- Task: carry two cable loops inside the hollow foot of a robot arm. Each 14 mm bundle lies flat and rolls to and fro as the arm turns through 340°.
- Origin: the turning axis at floor level, y to the rear.
- The loops lie between y = −180 and y = 135, at a height of 8 mm. Behind y = 150 the foot stays open for the connectors' wires.
- Fixing points: three M4 threads facing down, 8 mm above the floor, the first in a 22 mm round pocket in the front wall, open to the inside, at (0, −199), (125, 58) and (−125, 58).
- Walls: a round front of 202 mm radius about (0, 10), running into nearly straight sides about 205 mm from the middle.
- The foot stands on a flat floor, so nothing may reach below it.
- Load: the cables' weight only. Dry, some metal dust.
- Quantity: 1,000 a year.

The load is only cable, so 2 mm mild steel is enough. It is laser cut to the foot's own outline and zinc plated, since paint would wear under rolling sleeves.

The plate is screwed up against its three seats, which lie at the height given for the loops. To bring its top to 8 mm it lies at 6 to 8 mm above the floor. M4 screw heads are 4 mm high, so they stay 2 mm clear of the floor.

The edge keeps 3 to 4 mm from the cast wall. That lets the plate go in from below past the casting's scatter, yet is far too narrow for a 14 mm bundle to slip through.

The plate ends straight at y = 145, past the loops. In front, a tab with a 7 mm radius reaches into the wall's pocket to the screw there.

The part in CadQuery (millimetres):

```python
"""Floor plate. z = 0 is its underside, which lies 6 above the floor; x and y are the foot's."""

import math
import cadquery as cq


def polar(radius, angle, centre=(0, 0)):
    return (centre[0] + radius * math.cos(math.radians(angle)), centre[1] + radius * math.sin(math.radians(angle)))


BASE_PLAN = [(0, 10, 215), (165, 205, 60)]  # x, y, radius
BASE_WALL = 10
FLOOR_PLATE_BACK = 145
FLOOR_PLATE_SCREWS = [(0, -199), (125, 58), (-125, 58)]
THICKNESS = 2

# The side runs along the common tangent of the two circles, up to the back
inset = BASE_WALL + 6
a, b = [(x, y, r - inset) for x, y, r in BASE_PLAN]
normal = math.degrees(math.atan2(b[1] - a[1], b[0] - a[0]) - math.acos((a[2] - b[2]) / math.dist(a[:2], b[:2])))
start, end = polar(a[2], normal, a), polar(b[2], normal, b)
back_x = start[0] + (end[0] - start[0]) * (FLOOR_PLATE_BACK - start[1]) / (end[1] - start[1])

plate = (
    cq.Workplane("XY")
    .moveTo(-start[0], start[1])
    .threePointArc((a[0], a[1] - a[2]), start)
    .lineTo(back_x, FLOOR_PLATE_BACK)
    .lineTo(-back_x, FLOOR_PLATE_BACK)
    .close()
    .extrude(THICKNESS)
    .edges("|Z")
    .edges(">Y")
    .fillet(8)
)

# Tab round the front screw
screw_y = FLOOR_PLATE_SCREWS[0][1]
tab = cq.Workplane("XY").center(0, screw_y / 2).slot2D(-screw_y + 2 * 7, 2 * 7, 90).extrude(THICKNESS)

result = (
    plate.union(tab)
    .faces(">Z")
    .workplane(origin=(0, 0, THICKNESS))
    .pushPoints(FLOOR_PLATE_SCREWS)
    .hole(4.5)
)
```
